Steel rollers run between pairs of rails let into the aluminium side plates of a valve drive. Lengths are from the front end of the plate's pocket, widths from the track's centre line.

- Pocket: 141 mm long, 8 mm deep, corner radii 5 mm. Its side wall, at 20.7 mm, must back the rail. The floor behind is 7 mm thick and may be drilled.
- Running face: 11.0 mm from the centre line, for 22 mm rollers.
- The pivot roller's contact runs from 65 to 10 mm and ends there with 4.5 kN.
- The guide roller's contact runs from 131 to 64 mm and carries up to 3.3 kN over its last 12 mm.
- Nothing may stand out of the pocket toward the moving parts.
- A million cycles, greased, up to 60 °C. The rail must be replaceable.
- 2,400 a year.

A roller with 4.5 kN on an 8 mm wide face presses with 0.418 x √(4,490 x 206,000 / (8 x 11)), about 1,360 MPa. That needs hard steel. O1 comes as flat stock, so the rail is sawn and drilled soft, hardened to 58 HRC, and ground on its running face and back.

The section is 9.7 x 8 mm. It fills the space between running face and pocket wall, so the wall takes the load and the screws only keep the rail in place.

At 131 mm, the rail runs 5 mm past the outermost contact at each end. Its square ends also stay clear of the pocket's corner radii.

Two M3 screws are sunk in 6 mm counterbores, which leave only 1.85 mm beside the running face. They therefore lie 90 mm apart, at 25.5 and 115.5 mm, at least 15 mm from the places where the rollers carry the clamping load.

CAD program (OpenSCAD, mm):

```openscad
// Rail. X runs along the track from mid-length, 70.5 mm from the pocket's front end.
// Y starts at mid-width, 15.9 mm from the track's centre line.
// Z runs from the face toward the moving parts (the underside here) to the pocket's floor.

$fn = 96;

CLEAR_3 = 3.4;
RAIL_L = 131;
RAIL_W = 9.7;
RAIL_T = 8;
RAIL_PITCH = 90;
RAIL_CBORE = [6, 3.5];  // diameter, depth
eps = 0.01;

screws = [for (s = [1, -1]) [s * RAIL_PITCH / 2, 0]];

// Holes going up from the underside
module holes(d, depth, points = [[0, 0]]) {
    for (p = points)
        translate([p[0], p[1], -eps])
            cylinder(d = d, h = depth + eps);
}

module slab(width, thick, z, length) {
    translate([-width / 2, -thick / 2, z])
        cube([width, thick, length]);
}

module rail() {
    difference() {
        slab(RAIL_L, RAIL_W, 0, RAIL_T);
        holes(CLEAR_3, RAIL_T + eps, screws);
        holes(RAIL_CBORE[0], RAIL_CBORE[1], screws);
    }
}

rail();
```
